At each end of a servo motor's rotor stack a ring closes the stack and offers metal that can be removed for balancing. It sits on a 26 mm steel shaft core; the front one also rests against a 31 mm collar. Magnets lie against its inner face, on flats 22.5 mm from the axis, with their crowns at 26 mm. The rotor weighs about 1.4 kg, turns at 3,000 rpm and runs about 80 K above room temperature. Balance grade G2.5 is wanted, and the ring must not draw off the magnets' flux. 10,000 a year.

Steel would short the magnets' ends, so the ring is aluminium, 6061-T6. It is a plain ring, turned and parted from bar.

The bore is 25.94 mm, a 0.06 mm press fit. Warming by 80 K costs 26 × 11e-6 × 80 = 0.02 mm of that, so it still grips when hot. At 48 mm the outside overlaps the middle of each magnet by 1.5 mm, which gives the magnets an end stop, and stays 2 mm below their crowns.

G2.5 at 3,000 rpm allows 8 µm, or 11 g·mm on this rotor. In a ring 4 mm thick, a 4 mm end mill going 3 mm deep at 19 mm radius takes out 0.1 g, about 2 g·mm. That is a fine enough step, and there is room for several. A common drill won't do: at that depth its point, 1.2 mm long, would come through into the stack. The edges are broken by 0.3 mm, which also starts the press fit.

The model, in OpenSCAD:

```openscad
// Balance ring.

$fn = 180;

CORE_D = 26;
RING_D = 48;
RING_T = 4;
RING_FIT = 0.06;
RING_EDGE = 0.3;

// The half section of a ring, with chamfers on its bore and on its outside.
module ring_section(bore, outside, z0, z1, inner = 0, outer = 0) {
    a = bore / 2;
    b = outside / 2;
    polygon([
        [a, z0 + inner], [a + inner, z0],
        [b - outer, z0], [b, z0 + outer],
        [b, z1 - outer], [b - outer, z1],
        [a + inner, z1], [a, z1 - inner]
    ]);
}

bore = CORE_D - RING_FIT;
outside = RING_D;
length = RING_T;
inner = RING_EDGE;
outer = RING_EDGE;

rotate_extrude()
    ring_section(bore, outside, 0, length, inner, outer);
```
